This piece holds one end of a stationary drive belt at the end of a router's side rail, and is also the solid stop for the moving gantry. The rail's top is 20 mm wide, with edges rounded to 1.5 mm and a central slot for an M5 nut. The belt is 15 mm wide with a 1.25 mm back; the underside of its back runs 27 mm above the rail. It lies in a toothed jaw, 15 wide and 5 thick, which must slide lengthwise for tensioning. A flat clamp plate, 52 × 20 mm, with 5.5 mm holes 20 mm either side of the middle, then presses belt and jaw down. Belt pull reaches 355 N. The gantry's side plate pushes against it with 255 N, between 12.5 and 18.5 mm from the rail's middle. At most 25 mm of rail length is free. Yearly need: 240.

At 240 a year, with a channel, a saddle and threads from above, the anchor is milled from aluminium bar in two set-ups and powder coated. Its top, channel, saddle and threads are masked: a coat of 0.1 mm on each lip would use up the 0.2 mm of play on the rail.

- **Width 52 mm:** it matches the clamp plate, and reaches 26 mm from the rail's middle, so the side plate meets a full face.
- **Lips:** the push lands 15.5 mm off centre and turns the block with 255 × 0.0155 = 4 N m. One screw would hold that only by friction. Two lips reach 2 mm down the rail's sides, 20.2 mm apart, and stop the turn. Below the rail's rounded edges only 0.5 mm of their depth bears, and the block, tilted by its play, meets the rail at two opposite corners. The force there is about 4 / 0.017 = 235 N. The rail's 6063-T6 yields at 170 MPa, so the corners bed in until 235 / (170 × 0.5) = 2.8 mm of length bears. At a tilt of 0.2 mm in 20 mm, that dent is only 0.03 mm deep.
- **Channel:** 15.4 mm wide and 6 mm deep, it guides the jaw and puts the belt at 27 mm.
- **Height 28 mm:** the belt's back stands at 28.25, so the clamp squeezes it by 0.25 mm and then seats on metal.
- **Fixing:** the M5 head sits in a 9.5 mm bore, 10.5 mm above the rail, under the jaw. Two blind M5 threads, 15 mm deep, take the clamp.

CAD program (CadQuery, mm):

```python
"""Rail anchor."""

import math
import cadquery as cq

CELL = 20
HOLE = {"M3": 3, "M4": 4, "M5": 5, "clear 3": 3.4, "clear 4": 4.5, "clear 5": 5.5, "axle": 5.1, "eccentric": 8, "sunk 4": 4.5, "sunk 5": 5.5, "driver": 14}
BELT_W = 15
BELT_BACK = 1.25
ANCHOR_W, ANCHOR_D, ANCHOR_H, ANCHOR_SEAT, ANCHOR_BORE = 52, 20, 27, 10.5, 9.5
ANCHOR_SCREW, ANCHOR_TAP, ANCHOR_DRILL = 20, 15, 18
SADDLE_W, SADDLE_H = CELL + 0.2, 2
BELT_SQUEEZE = 0.25             # the clamp presses this far into the belt's back, and then seats on the anchor
ANCHOR_TOP = ANCHOR_H + BELT_BACK - BELT_SQUEEZE
JAW_T = 5
CHANNEL_W, CHANNEL_H = BELT_W + 0.4, ANCHOR_TOP - ANCHOR_H + JAW_T      # guides jaw and belt


def blind_tapped(size, thread, drilled):
    """What drill and tap take out under z = 0, with the point of a 140 degree drill."""
    r = (size - {3: 0.5, 4: 0.7, 5: 0.8}[size]) / 2
    return turned([(0, 0), (size / 2, 0), (size / 2, -thread), (r, -thread), (r, -drilled), (0, -drilled - r * math.tan(math.radians(20)))])


def turned(outline):
    """A round piece from its half section (radius, z)."""
    return cq.Workplane("XZ").polyline(outline).close().revolve(360, (0, 0, 0), (0, 1, 0))


lips = (-1, 1)

tapped = blind_tapped(5, ANCHOR_TAP, ANCHOR_DRILL)
channel = (
    cq.Workplane("XY", origin=(0, 0, ANCHOR_TOP))
    .rect(CHANNEL_W, ANCHOR_D)
    .extrude(-CHANNEL_H)
)
block = (
    cq.Workplane("XY")
    .box(ANCHOR_W, ANCHOR_D, ANCHOR_TOP, centered=(True, True, False))
    .pushPoints([(s * (ANCHOR_W + SADDLE_W) / 4, 0) for s in lips])
    .rect((ANCHOR_W - SADDLE_W) / 2, ANCHOR_D)
    .extrude(-SADDLE_H)
    .cut(channel)
    .faces(">Z")
    .workplane(origin=(0, 0, ANCHOR_TOP))
    .cboreHole(HOLE["clear 5"], ANCHOR_BORE, ANCHOR_TOP - ANCHOR_SEAT, ANCHOR_TOP)
)
for s in lips:
    block = block.cut(tapped.translate((s * ANCHOR_SCREW, 0, ANCHOR_TOP)))

result = block
```
